Suction cups on a lifting frame have to be moved by hand along bars of 50 mm square tube and locked there. This part slides on the bar and carries one cup, whose guide, a round barrel 32 mm in diameter and 60 mm long, is welded to its side, square to the bar. A hand knob in a threaded boss, 17.8 mm in diameter, must press on one of the bar's corners, where its point drops into a drilled spot. With half the cups lost, one cup carries 3 kN along the bar, 115 mm in front of its axis and 46 mm to one side. Six to a machine make 360 a year; they work in rain.

A short length of standard square tube is nearly a slide already. Tube of 60 x 60 x 4 mm is 52 mm inside, so it passes a 50 mm bar with 1 mm on each side, enough for plating and for tubes that aren't quite true. It isn't enough for the weld bead inside the tube, which can stand 1 mm or more and would jam or rock the bar, so the bead has to go. The knob works through a corner: one push seats the bar against both opposite walls and takes up the play in two directions at once. An 18 mm hole at mid-length takes its boss, drilled in a jig because a bit would wander off a rounded corner. The offset load twists the sleeve with 3 kN × 115 mm = 345 Nm, and sideways with 3 kN × 46 mm = 138 Nm. The tightened knob holds the bar off the two walls beside it, so the larger twist is taken between the knob's point, at mid-length, and one end of the sleeve. Those are only 40 mm apart, which makes a pair of forces of about 8.6 kN, square to the wall. The knob pushes at 45° to that wall, so its own thrust can reach 8.6 kN × √2, about 12 kN. S355 tube is sawn, ground flush along the seam inside, tumbled to take off the burrs that would score the bar, and zinc plated after welding.

The model, in FreeCAD:

```python
"""Holder sleeve."""

import FreeCAD as App
import Part
from FreeCAD import Vector

HOLDER = 60
HOLDER_L = 80


def rod(d, start, way, length):
    """A cylinder: a boss where it is added, a hole where it is taken away."""
    return Part.makeCylinder(d / 2, length, start, way)


def rounded_bar(w, h, r, z0, z1):
    """Solid bar along z with rounded corners."""
    box = Part.makeBox(w, h, z1 - z0, Vector(-w / 2, -h / 2, z0))
    upright = [e for e in box.Edges if abs(e.Vertexes[0].Z - e.Vertexes[1].Z) > 0.001]
    return box.makeFillet(r, upright)


def hollow_bar(w, h, wall, z0, z1, holes=()):
    """Cold-formed rectangular tube along z."""
    piece = rounded_bar(w, h, 2 * wall, z0, z1)
    piece = piece.cut(rounded_bar(w - 2 * wall, h - 2 * wall, wall, z0, z1))
    for hole in holes:
        piece = piece.cut(hole)
    return piece


CORNER = Vector(1, 1, 0).normalize()
size = HOLDER
length = HOLDER_L
knob = 0

result = hollow_bar(size, size, 4, -length / 2, length / 2, [rod(18, CORNER * (size / 2 - 6) + Vector(0, 0, knob), CORNER, 30)])
Part.show(result)
```
